- Joins a robot's arm to its shoulder so that the whole arm can be taken off.
- Arm: a steel tube, 20 outside and 2 wall, that meets the shoulder square and is welded to this part.
- Shoulder: an upright steel plate, 4 thick and 46 wide, with four 5.5 mm holes on a 23 mm square about the tube's axis. Screws can only be driven from the plate's inner side; the outer side is enclosed later.
- A plastic sleeve of 46 diameter continues outward from this part, and nothing may stand out beyond it.
- Load: 200 N on the hand. Sideways it bends the joint with 62 N m; downward it twists it with 39 N m.
- Painted together with the tube. 200 a year.

With the screws driven from inside the shoulder, the threads have to be in the flange. That sets its thickness: 8 mm of S235 gives an M5 screw 8 mm of thread, and the steel welds readily to the tube.

It is a laser-cut disc of 46 mm, flush with the sleeve. The bore is 20.2, so the tube slips in with 0.1 all round. That centres it, but doesn't hold it square: 0.2 of play over 8 mm lets it lean by 1.4 degrees, which shifts the hand, 310 mm off the axis, by about 8 mm. A jig must hold tube and disc square for welding.

Four M5 holes lie on the 23 mm square. About 3.7 mm of steel remains between each and the bore, and 4.2 to the rim. The holes are tapped after welding, because heat would distort finished threads.

When the arm is pushed sideways the disc pivots on its rim, 39 mm from the furthest screw. Even alone, that screw would carry 62,000/39 = 1.6 kN, well within an M5.

The part in CadQuery (millimetres):

```python
"""Arm flange."""

import cadquery as cq

STUB_D = 46
STUB_SCREWS = 23
TUBE_D = 20
ARM_FLANGE_T = 8

result = (
    cq.Workplane("XY")
    .circle(STUB_D / 2)
    .circle((TUBE_D + 0.2) / 2)
    .extrude(ARM_FLANGE_T)
    .faces(">Z")
    .workplane(origin=(0, 0, ARM_FLANGE_T))
    .rarray(STUB_SCREWS, STUB_SCREWS, 2, 2)
    .hole(5)
)
```
